This is the shell of a robot arm's large joint, 3,000 a year: it encloses a finished drive module and carries the next link at right angles, under up to 150 N m, in dust and spatter. From the seam plane on the barrel's axis, the previous link's 110 mm collar reaches 19 mm in, the module is 111 mm across up to a mounting face at 57.5 mm and 90 mm beyond it, with twelve M4 screws on a 100 mm circle, a 3 mm dowel that stands 3 mm out of that face on the same circle, and motor leads at its side, and an M112 × 1 cap ring seats at 137 mm. The next link's axis crosses at 74 mm, with its seam 66 mm out; its 98 mm round end sits from 5 to 19 mm past that seam, and its hub and screw heads may reach back to 1 mm. That end has twelve M5 radial threads at 10.5 mm, in steps of 22.5° with every fourth place free, and a 5 mm key pin in the free place toward the previous link, and a turning skirt of 111 mm bore may cover the joint.

The form is a T of two equal 116 mm cylinders, blended in the crotch. It is hollow with an inner bulkhead, which suits a cored gravity casting in A356. At 3,000 a year that pays for a die and saves milling a 6 kg block. T6 treatment comes before machining, so the seats stay true.

The 6 mm bulkhead takes the module's screws from the cap end and has a notch for the motor leads. Below it the skirt, bored to clear the module and the previous collar, is 2.5 mm thick. The general wall is 4 mm.

The branch ends in a collar 110 mm outside and 98 mm inside. Its section of 48,000 mm³, less the countersinks, sees under 6 MPa at 150 N m. A slot takes the key pin, so the link fits one way round, and a groove at the root holds a seam seal against dust. The open end starts 0.5 mm from the seam, so neighbouring links never rub.

CAD program (FreeCAD, mm):

```python
"""Large housing."""

import FreeCAD as App
import Part
from FreeCAD import Vector
from math import cos, radians, sin, sqrt

KEY_PLAY = 0.02  # of a clocking pin in its slot or hole
LEAD = 0.5  # lead-in chamfer
SEAM = 0.5  # gap between links that turn on each other
SUNK_HEAD = 2.24  # ISO 10642 head, in diameters

# Sizes of the joint, as radii unless named _d. z runs from the seam to the cap, x along the branch.
ring_height = 2
ring_spigot, mouth_wall = 6, 2  # the cap ring's threaded spigot, and the housing round its thread
cap_groove = 2, 1.2  # width and depth of the gland for the cap ring's O-ring
groove_z, groove_width, groove_depth = 0.8, 3, 2  # of the seam seal
dowel_d = 3
flange, collar_recess = 2, 0.25

# J1 to J3
radius, length, axis_z, branch, blend = 58, 139, 74, 66, (7, 3)
wall, skirt, seat, seat_z, collar_height = 4, 55.5, 49, 5, 19
collar_screw_d, collar_screw_clearance, collar_screw_z = 5, 5.5, 10.5
collar_angles = [22.5 * k for k in range(16) if k % 4]
key_d = 5
gear_z, gear_length = 14, 34
fixed_circle, fixed_count, fixed_clearance = 50, 12, 4.5
casing_flange, bulkhead, casing = 7.5, 6, 45
lead_d = 6
DOWEL_ANGLE = 125

inside = radius - wall
top = length - ring_height
cap_thread = radius - mouth_wall  # M112 x 1
pitch = 1
cap_land, cap_thread_depth = cap_thread + 0.2, ring_spigot + 0.5
collar = skirt - SEAM
bulkhead_z = gear_z + gear_length + flange + casing_flange
screw_z = bulkhead_z + bulkhead

Z = Vector(0, 0, 1)


def polar(r, z, angle):
    return Vector(r * cos(radians(angle)), r * sin(radians(angle)), z)


def turned(corners):
    """Revolves the outline through corners (r, z)."""
    points = [Vector(r, 0, z) for r, z in corners]
    face = Part.Face(Part.makePolygon(points + points[:1]))
    return face.revolve(Vector(0, 0, 0), Z, 360)


def bore(mouth, out, d, depth, sink=0):
    """Tools for a hole whose mouth faces out; sink is the diameter of a 90 degree countersink."""
    over = 0.25
    start, down = mouth + out * over, out * -1
    tools = [Part.makeCylinder(d / 2, depth + over, start, down)]
    if sink:
        tools.append(Part.makeCone(sink / 2 + over, d / 4, sink / 2 + over - d / 4, start, down))
    return tools


# The seam at the end of the branch, where the next joint or a tube begins.
branch_frame = App.Placement(Vector(branch, 0, axis_z), App.Rotation(Vector(0, 1, 0), 90)).toMatrix()


def tee(r, z0, z1, axis_z, reach, blends):
    """Barrel and branch of one radius. The blends, below and above, widen toward the flanks."""
    flank, w = 0.3 * r, sqrt(0.5)
    low, high = (r + b for b in blends)
    weights = [1, w, 1]

    def wedge(*points):
        corners = [Vector(x, -2 * r, axis_z + z) for x, z in points]
        return Part.Face(Part.makePolygon(corners + corners[:1])).extrude(Vector(0, 4 * r, 0))

    def round_faces(shape):
        return [f for f in shape.Faces if isinstance(f.Surface, Part.Cylinder)]

    barrel = Part.makeCylinder(r, z1 - z0, Vector(0, 0, z0), Z)
    arm = Part.makeCylinder(r, reach, Vector(0, 0, axis_z), Vector(1, 0, 0))
    faces = [f for f in barrel.Faces if isinstance(f.Surface, Part.Plane)]
    faces.append(max(arm.Faces, key=lambda f: f.CenterOfMass.x))
    faces += round_faces(barrel.cut(wedge((0, -flank), (2 * r, flank - 2 * low), (2 * r, 2 * high - flank), (0, flank))))
    faces += round_faces(arm.cut(wedge((-r, -2 * r), (2 * low - flank, -2 * r), (flank, 0), (2 * high - flank, 2 * r), (-r, 2 * r))))
    for y in (r, -r):
        rims = [Part.LineSegment(Vector(0, y, axis_z - flank), Vector(0, y, axis_z + flank)).toShape()]
        for way, crotch in ((1, high), (-1, low)):
            rows = [[Vector(a, v, axis_z + way * b), Vector(a, v, axis_z + way * a), Vector(b, v, axis_z + way * a)]
                    for a, b, v in ((r, crotch, 0), (r, crotch, y), (0, flank, y))]
            patch = Part.BezierSurface()
            patch.increase(2, 2)
            for m, row in enumerate(rows):
                for n, pole in enumerate(row):
                    patch.setPole(m + 1, n + 1, pole)
                    patch.setWeight(m + 1, n + 1, weights[m] * weights[n])
            faces.append(patch.toShape())
            rim = Part.BezierCurve()
            rim.setPoles(rows[-1])
            rim.setWeight(2, w)
            rims.append(rim.toShape())
        faces.append(Part.Face(Part.Wire(rims)))
    skin = Part.Compound(faces)
    skin.sewShape()
    return Part.makeSolid(skin.Shells[0])


def housing_room(stock=1):
    """The cored hollow, with the bulkhead that carries the joint"""
    room = tee(inside, -10, length + 10, axis_z, branch - wall, blend)
    room = room.fuse(Part.makeCylinder(seat - 3, collar_height + 14, Vector(branch - wall, 0, axis_z), Vector(1, 0, 0)))
    z, height = bulkhead_z - stock, bulkhead + 2 * stock
    half = branch - 1.5  # ends short of the next output flange's hub
    plate = Part.makeBox(2 * half, 2 * branch, height, Vector(-half, -branch, z))
    plate = plate.cut(Part.makeCylinder(casing - stock, height, Vector(0, 0, z)))
    # the motor's leads pass here as the housing slides on
    plate = plate.cut(Part.makeCylinder(lead_d, height, Vector(-casing - 1, 0, z)))
    return room.cut(plate)


# The spigot that takes an output flange or a tube; the room opens its bore
collar_profile = [(0, -1), (collar, -1), (collar, collar_height - LEAD), (collar - LEAD, collar_height),
                  (seat + LEAD, collar_height), (seat, collar_height - LEAD), (seat, seat_z), (0, seat_z)]

# Takes the seam seal, at the collar's root
seal_groove = [(collar - groove_depth, groove_z), (skirt, groove_z),
               (skirt, groove_z + groove_width), (collar - groove_depth, groove_z + groove_width)]

# What the lathe takes out for the cap ring: lead-in and land for its O-ring, the thread, and the thread's run-out
core, land_z, thread_z = cap_thread - pitch / 2, top - cap_groove[0], top - cap_thread_depth
floor = thread_z - 1.5 * pitch
mouth_profile = [(0, top), (cap_land + 0.35, top), (cap_land, top - 0.6), (cap_land, land_z), (cap_thread, land_z - 0.2), (cap_thread, thread_z),
                 (core, thread_z), (core, floor), (0, floor)]

# What the lathe takes out of the housing; the seam seal's lip runs, greased, in its mouth
skirt_profile = [(0, SEAM), (skirt + 0.3, SEAM), (skirt, SEAM + 0.4), (skirt, bulkhead_z),
                 (casing + 0.5 + LEAD, bulkhead_z), (casing + 0.5, bulkhead_z + LEAD),
                 (casing + 0.5, screw_z), (inside + 0.3, screw_z), (inside + 0.3, screw_z + 3), (0, screw_z + 3)]

housing = tee(radius, SEAM, top, axis_z, branch, blend)
housing = housing.fuse(turned(collar_profile).transformed(branch_frame))
housing = housing.cut(housing_room())
# the turned faces start and end in the passage for the motor's leads
housing = housing.cut(turned(skirt_profile).rotated(Vector(0, 0, 0), Z, 180))
housing = housing.cut(turned(mouth_profile))

# A pin in each output flange and tube end slides into its collar's slot, so that the link fits one way and the screw holes meet
key_slot = Part.makeBox(collar - seat + 2, key_d + KEY_PLAY, collar_height + key_d,
                        Vector(seat - 1, -(key_d + KEY_PLAY) / 2, collar_screw_z - key_d / 2 - LEAD))
collar_tools = [turned(seal_groove), key_slot]
for angle in collar_angles:
    collar_tools += bore(polar(collar, collar_screw_z, angle), polar(1, 0, angle), collar_screw_clearance,
                         collar - seat + 1, SUNK_HEAD * collar_screw_d + 2 * collar_recess)

holes = []
for k in range(fixed_count):
    angle = (180 + 360 * k) / fixed_count
    holes += bore(polar(fixed_circle, bulkhead_z, angle), Vector(0, 0, -1), fixed_clearance, bulkhead + 1)
holes += bore(polar(fixed_circle, bulkhead_z, DOWEL_ANGLE), Vector(0, 0, -1), dowel_d + 0.2, bulkhead + 1)
holes += bore(Vector(0, radius, 2.5), Vector(0, 1, 0), 1.5, 0.6)  # zero mark

for tool in [t.transformed(branch_frame) for t in collar_tools] + holes:
    housing = housing.cut(tool)

result = housing.removeSplitter()
Part.show(result)
```
